This part is the top cover of a wheeled disinfection cabinet and holds its touchscreen. The datum is the centre of the body's top edge; the body is 556 × 580 mm with corners of radius 55. A metal plate inside has its top 56 mm up. On it stand four seats, 28 mm across and 11 mm high, at x ±232, y -160 and 205 (front is negative). They are glued to the cover's underside and bolted from below, through the plate. A neck of 190 mm rises in the centre, and rail legs of 30 mm at x ±232, y -207. The screen needs a cut-out of 192 × 138 mm and 30 mm of depth behind its 209 × 155 mm bezel, and is read standing. Two radio antennas, 46 mm across, reach 72 mm up at x ±130, y 60. A head turns 218 mm up. It is wiped with disinfectant. 120 a year.

The antennas need a cover that lets radio through, and 120 a year suits a simple forming tool. So it is one thermoformed ABS shell, 3 mm thick on average, then routed and painted. The draw stretches some 0.33 m² of sheet to 0.55 m², so it starts as 5 mm sheet (5 × 0.33 / 0.55 = 3.0 mm).

The flat part lies 70 mm up, so its underside rests on the four seats. The rim overhangs the body by 6 mm and covers the joint from above. A hump 340 mm wide makes room for the antennas and screen. Its front slopes at 19° to face a standing reader, and leaves the screen's lowest rear edge about 20 mm above the plate. The slope is itself the flat face that the bezel seals on, so the hump's top lies as high as the slope's rear end. With a top 20 mm lower, the bezel would need a raised seat, whose rear would stand nearly 20 mm above the hump. The foot of that seat would be one more tight inner corner to draw, and would need a radius of at least the wall's 3 mm.

The highest point is some 155 mm up, well under the head. Walls have 3° of draft, and the main top edge a radius of 14 mm, so the sheet draws without sharp, thin corners there. The neck's hole is 192 mm and the legs' are 31 mm, which leaves 1 and 0.5 mm all round. These gaps face up, and left open they would let disinfectant run into the cabinet and its mains equipment: each is closed with a bead of neutral-cure silicone, some 5 mm wide, once neck and rail are in place. Whoever takes out the neck or the rail cuts its bead, and lays a new one afterwards.

The part in build123d (millimetres):

```python
"""Deck."""

import functools
from math import radians, tan
from build123d import *

UP = (0, 0, 1)
REAR = (0, 1, 0)
RIGHT = (1, 0, 0)
STANDING = (Align.CENTER, Align.CENTER, Align.MIN)


def corners(x, y):
    return [(i * x, j * y) for j in (-1, 1) for i in (-1, 1)]


BODY_W, BODY_D, BODY_R = 556, 580, 55
BODY_TOP = 965
CORNER_X, CORNER_Y = BODY_W / 2 - BODY_R, BODY_D / 2 - BODY_R  # centres that the corners of the body and this cover share
FORMED = 3  # mean wall of the formed ABS shell
TUBE = 25
POST_X, POST_Y = 232, 238.5
RAIL_SOCKET_D = 38
DECK_TOP, DECK_RIM_R, DECK_R, DECK_EDGE, DECK_DRAFT = 1035, 61, 46, 14, 3
DECK_BEAD_H, DECK_BEAD_R, DECK_BEAD_BLEND = 14, 8, 4  # the rounded bead along its rim
HUMP_W, HUMP_FRONT_Z, HUMP_TOP, HUMP_REAR, HUMP_EDGE, HUMP_R, HUMP_BLEND, SLOPE = 340, 1060, 1120, 140, 8, 16, 6, 19  # the slope ends behind the bezel, which needs no raised seat
SLOPE_RISE = 2  # from HUMP_FRONT_Z, square to the slope
SCREEN_CUTOUT = (192, 138)
SCREEN_Y = -194
SCREEN_CUTOUT_R = 3.5
RAIL_D = 30
LEG_X = POST_X
LEG_Y = POST_Y - (TUBE + RAIL_SOCKET_D) / 2
LEGS = corners(LEG_X, LEG_Y)[:2]
LEG_HOLE = RAIL_D + 1  # silicone closes the gaps round legs and neck
NECK_D = 190
DECK = Pos(0, 0, BODY_TOP)
HUMP_FRONT = -CORNER_Y - DECK_R + (HUMP_FRONT_Z - DECK_TOP) * tan(radians(DECK_DRAFT))
SCREEN = Pos(0, SCREEN_Y, HUMP_FRONT_Z + (SCREEN_Y - HUMP_FRONT) * tan(radians(SLOPE))) * Rot(SLOPE, 0, 0) * Pos(0, 0, SLOPE_RISE)


def disc(d, z0, z1, at=((0, 0),), mode=Mode.ADD):
    with Locations(*[(x, y, z0) for x, y in at]):
        Cylinder(d / 2, z1 - z0, align=STANDING, mode=mode)


def slab(w, h, z0, z1, at=((0, 0),), mode=Mode.ADD):
    with Locations(*[(x, y, z0) for x, y in at]):
        Box(w, h, z1 - z0, align=STANDING, mode=mode)


def rounded(w, h, r, plane=Plane.XY):
    with BuildSketch(plane) as outline:
        RectangleRounded(w, h, r)
    return outline.sketch


def profile(points, radii=None, plane=Plane.XZ):
    """A closed outline; radii rounds the corners of those numbers."""
    with BuildSketch(plane) as outline:
        Polygon(*points, align=None)
        for k, r in (radii or {}).items():
            fillet(outline.vertices().sort_by_distance(points[k])[0], r)
    return outline.sketch


@functools.cache
def deck_form(t, beyond=0):
    """The deck's outer body, t under its skin, from its rim up."""
    top, lean = DECK_TOP - BODY_TOP, tan(radians(DECK_DRAFT))
    r_at = lambda z: DECK_R + (top - z) * lean
    line = [(DECK_RIM_R + beyond * lean, -beyond), (DECK_RIM_R - DECK_BEAD_H * lean, DECK_BEAD_H), (r_at(DECK_BEAD_H + 2), DECK_BEAD_H + 2), (DECK_R, top)]
    line = [(r - t, z - t * drop) for (r, z), drop in zip(line, (0, 0.85, 0.85, 1))]
    rim = profile([(0, -beyond), *line, (0, top - t)], {2: DECK_BEAD_R - t, 3: DECK_BEAD_BLEND + t, 4: DECK_EDGE - t}, Plane.XZ)
    slope = Plane(DECK.inverse() * SCREEN)
    front = -CORNER_Y - r_at(40) + t
    with BuildPart() as quarter:
        revolve(rim.moved(Pos(CORNER_X, CORNER_Y)), Axis((CORNER_X, CORNER_Y, 0), UP), 90)
        extrude(rim.moved(Pos(CORNER_X, 0)), CORNER_Y, dir=REAR)
        extrude(rim.moved(Pos(0, CORNER_Y) * Rot(0, 0, 90)), CORNER_X, dir=RIGHT)
        slab(CORNER_X, CORNER_Y, -beyond, top - t, [(CORNER_X / 2, CORNER_Y / 2)])
        mirror(about=Plane.YZ)
        mirror(about=Plane.XZ)
    with BuildPart() as hump:
        x, rear = HUMP_W / 2 + 2 - t, HUMP_REAR - t
        plan = profile([(-x, front), (x, front), (x, rear), (-x, rear)], {0: HUMP_R - t, 1: HUMP_R - t, 2: 70 - t, 3: 70 - t}, Plane.XY.offset(40))
        extrude(plan, HUMP_TOP - BODY_TOP - 40 - t, taper=DECK_DRAFT)
        split(bisect_by=slope.offset(-t), keep=Keep.BOTTOM)
        fillet(hump.faces().filter_by(lambda f: f.normal_at().Z > 0.9).edges(), HUMP_EDGE - t)
    with BuildPart() as form:
        add([quarter.part, hump.part])
        foot = form.edges().filter_by_position(Axis.Z, top - t - 0.01, top - t + 0.01).filter_by_position(Axis.X, -x, x).filter_by_position(Axis.Y, front + 2 * HUMP_R, rear)
        fillet(foot, HUMP_BLEND + t)
    return form.part


outside, inside = deck_form(0), deck_form(FORMED, 1)
with BuildPart() as deck:
    add(outside)
    add(inside, mode=Mode.SUBTRACT)
    extrude(rounded(*SCREEN_CUTOUT, SCREEN_CUTOUT_R, Plane(DECK.inverse() * SCREEN)), 5, both=True, mode=Mode.SUBTRACT)
    disc(NECK_D + 2, HUMP_TOP - BODY_TOP - 6, HUMP_TOP - BODY_TOP + 1, mode=Mode.SUBTRACT)
    disc(LEG_HOLE, 0, DECK_TOP - BODY_TOP, LEGS, Mode.SUBTRACT)

result = deck.part
```
